In a prosthetic wrist, a hardened plate turns with the hand and is pushed forward by six spring-loaded balls, 235 N in all. In front of it a spiral retaining ring, 43.6 mm bore, sits in the fixed wrist ring. If anything turned against that spiral ring it could wind it out of its groove. Design what goes between them.

Sizes are about the wrist's axis. The recess is Ø48. From its floor to the spiral ring there is 1.68 mm, of which the plate takes 1.2. The hand's aluminium coupling passes through with a Ø38.2 collar, and its Ø43 shoulder leans on your part from the front. The recess wall may be notched from its mouth, out to Ø51 at most. The wearer turns the wrist by hand, greased. 300 a year.

The part must stand still while steel turns behind it and an aluminium shoulder turns in front. Hard phosphor bronze strip runs well against both with grease, and a flat washer needs only a laser and a tumble.

At 0.38 mm thick it leaves 0.1 mm of play in the stack. It is Ø47.8 outside. The Ø39.6 bore clears the collar by 0.7 mm all round and still leaves a 1.7 mm wide track under the shoulder. Where the spiral ring backs it, 235 N on about 300 mm² is 0.8 MPa.

Two round tabs, 3 mm across, reach 1.1 mm beyond the rim into notches in the wall and stop it turning. Their inner corners have a 0.2 mm radius.

The part in OpenSCAD (millimetres):

```openscad
// Thrust washer.

$fn = 96;

RECESS_D = 48;
THRUST_T = 0.38;
THRUST_BORE = 39.6;
TAB_D = 3;
TAB_PLACES = [for (a = [-40, 40]) 23.5 * [cos(a), sin(a)]];
COLLAR_PLAY = 0.2;
TAB_FILLET = 0.2;

module discs(radius, centres) {
    for (p = centres)
        translate(p) circle(radius);
}

module outline() {
    difference() {
        // fillets the inside corners where the tabs meet the rim
        offset(r = -TAB_FILLET) offset(delta = TAB_FILLET)
            union() {
                circle((RECESS_D - COLLAR_PLAY) / 2, $fn = 360);
                discs(TAB_D / 2, TAB_PLACES);
            }
        circle(THRUST_BORE / 2, $fn = 360);
    }
}

module washer() {
    linear_extrude(THRUST_T) outline();
}

washer();
```
